A round two-way connector on an all-terrain vehicle is closed against spray by one seal between its plastic core and the skirt of the mating half, which slides over it lengthwise. The core's seat is 12.2 mm across and 4 mm long, and ends in a bead 12.6 mm across that the seal must pass once and then stay behind. The skirt's bore is 14.2 mm. Service runs from -30 °C to engine heat, the joint is parted only for repairs, and the yearly need is 30,000.

The seal has to stretch over a bead, stay put while a skirt slides across it, and remain soft in the cold. Pressed silicone does all three.

I make the bore 11.5 mm. It stretches about 10 percent to pass the 12.6 mm bead and stays 6 percent stretched on the 12.2 mm seat, so it holds itself on. The length of 4 mm fills the seat, which leaves it little room to shuffle when the skirt arrives.

A plain sleeve thick enough to seal would drag over its whole length. Two round ribs carry the squeeze instead: the body is 13.4 mm across and the ribs 14.1 mm as moulded. Stretched on the core, the ribs stand at about 14.7 mm, and the 14.2 mm skirt presses them by about a fifth of the rubber's thickness. The body between them stays just clear of the skirt.

The part in FreeCAD (millimetres):

```python
"""Ring seal."""

import FreeCAD as App
import Part
from FreeCAD import Vector

RING_L, RING_D, RING_RIB_D, RING_BORE = 4, 13.4, 14.1, 11.5  # as moulded
bore = RING_BORE
root_d = RING_D
rib_d = RING_RIB_D
length = RING_L
ribs = 2

pitch = length / ribs
rib_r = (rib_d - root_d) / 2

# Half section in the XZ plane, up the ribbed outside and back down the bore
edges = []
p = Vector(root_d / 2, 0, 0)
for i in range(ribs):
    z = (i + 0.5) * pitch
    low = Vector(root_d / 2, 0, z - rib_r)
    crest = Vector(rib_d / 2, 0, z)
    high = Vector(root_d / 2, 0, z + rib_r)
    edges.append(Part.LineSegment(p, low).toShape())
    edges.append(Part.Arc(low, crest, high).toShape())
    p = high

corners = [
    p,
    Vector(root_d / 2, 0, length),
    Vector(bore / 2, 0, length),
    Vector(bore / 2, 0, 0),
    Vector(root_d / 2, 0, 0),
]
edges += [Part.LineSegment(a, b).toShape() for a, b in zip(corners, corners[1:])]

profile = Part.Face(Part.Wire(edges))
sleeve = profile.revolve(Vector(0, 0, 0), Vector(0, 0, 1), 360)

result = sleeve
Part.show(result)
```
